Wanted: the wheel body for a tracked pool robot. Two of four are driven; all are the same. Distances are from the robot's middle plane, in mm.

- Axle: fixed, with plastic bushes of 14 outside diameter. The inner bush has a flange 1 thick that runs at 131; the hub may reach 172.
- Track: bears at a radius of 70. Its inner teeth, 7.5 apart and 3.2 wide at the root, start at 138 and reach in to a radius of 67.4. Beside them a guide rib, 5 wide and 2.8 high, is centred at 147.5.
- Wheel cover: starts at 151 with an inside radius of 66.8; three M5 screws on a circle of 27, into inserts 10 long.
- Drive: a plastic cup, 86 outside and 81 inside, is welded on at 132 and brings up to 4 N m. Resin fills it up to 128.
- Load: 210 N.
- Under water; 6,000 a year.

The track has inner teeth, so the wheel needs teeth to match. Sixty of them give a pitch of 7.54 mm at the band's middle, 72 mm out, which matches the track. Thirty mesh at a time. 4 N m there is 56 N, or about 2 N a tooth.

That load lets me mould the wheel in ASA, which also welds well to a plastic cup. The 7 mm between teeth and cover take the guide rib, with 1 mm free on each side. The rim runs on to 159 as a spigot that leads the cover on. It has about 0.7 mm free all round, so it is the three screws that centre the cover.

A 3 mm web at the hull side and six ribs carry the load to the hub. The hub is 40 mm long, and its bore is reamed after moulding, since both bushes must line up. Round it stand three bosses for the inserts. A low ring on the back, 80 mm across, centres the cup for welding.

The part in build123d (millimetres):

```python
"""Wheel."""

import math
from functools import cache
from build123d import *

FINE = 0.6  # least draft: bosses, ribs and deep walls
WALL = 3
WHEEL_R, RIM_R = 70, 66.3
WHEEL_Y = 132
TEETH_Y = 144
SPIGOT_Y = 159
HUB_Y = 172
WHEEL_TEETH = 60
WHEEL_SCREW_R = 13.5
BUSH_D = 14
POTTING_Y = 128


def tan(degrees):
    return math.tan(math.radians(degrees))


def level(z, down=False):
    return Plane((0, 0, z), x_dir=(1, 0, 0), z_dir=(0, 0, -1 if down else 1))


def drafted(outline, plane, height, draft):
    """The outline, full size on the plane, narrowing as it leaves it."""
    with BuildPart() as prism:
        extrude(outline, amount=height, taper=draft)
    return plane * prism.part


def plan(length, width, radius=0, at=(0, 0)):
    with BuildSketch() as outline:
        with Locations(at):
            RectangleRounded(length, width, radius) if radius else Rectangle(length, width)
    return outline.sketch


def block(length, width, z0, z1, draft=FINE, radius=0, at=(0, 0)):
    """Full size at z0, narrowing toward z1."""
    return Pos(*at) * drafted(plan(length, width, radius), level(z0, z1 < z0), abs(z1 - z0), draft)


def post(d, z0, z1, draft=FINE):
    """A boss or hole of diameter d at z0; it widens toward z1, or narrows if the draft is negative."""
    height = abs(z1 - z0)
    if not draft:
        return Solid.make_cylinder(d / 2, height, level(z0, z1 < z0))
    return Solid.make_cone(d / 2, d / 2 + height * tan(draft), height, level(z0, z1 < z0))


def turned(points):
    """A body of revolution about z through (radius, z)."""
    with BuildPart() as body:
        with BuildSketch(Plane.XZ):
            Polygon(*points, align=None)
        revolve(axis=Axis.Z)
    return body.part


@cache
def make_wheel():
    web, seat, spigot = WHEEL_Y + WALL, BUSH_D / 2, POTTING_Y + 1
    with BuildPart() as wheel:
        add(turned([(seat + 0.4, WHEEL_Y), (38.3, WHEEL_Y), (38.4, spigot), (40, spigot), (40.3, WHEEL_Y), (RIM_R, WHEEL_Y),
                    (RIM_R - 0.3, SPIGOT_Y), (RIM_R - 2.7, SPIGOT_Y), (RIM_R - 3, web), (10.2, web), (9.8, HUB_Y),
                    (seat + 0.4, HUB_Y), (seat, HUB_Y - 0.5), (seat, WHEEL_Y + 0.5)]))
        with PolarLocations(WHEEL_R - 2.5, WHEEL_TEETH):
            add(block(5, 3.2, WHEEL_Y, TEETH_Y))
        with PolarLocations(37, 6):  # ribs
            add(block(55, 2.2, web - 1, SPIGOT_Y - 2))
        with PolarLocations(WHEEL_SCREW_R, 3):
            add(post(10.5, HUB_Y, web - 1))
            add(post(6, HUB_Y, HUB_Y - 11, 0), mode=Mode.SUBTRACT)
            add(post(5.9, HUB_Y - 11, web, -FINE), mode=Mode.SUBTRACT)
    return wheel.part


result = make_wheel()
```
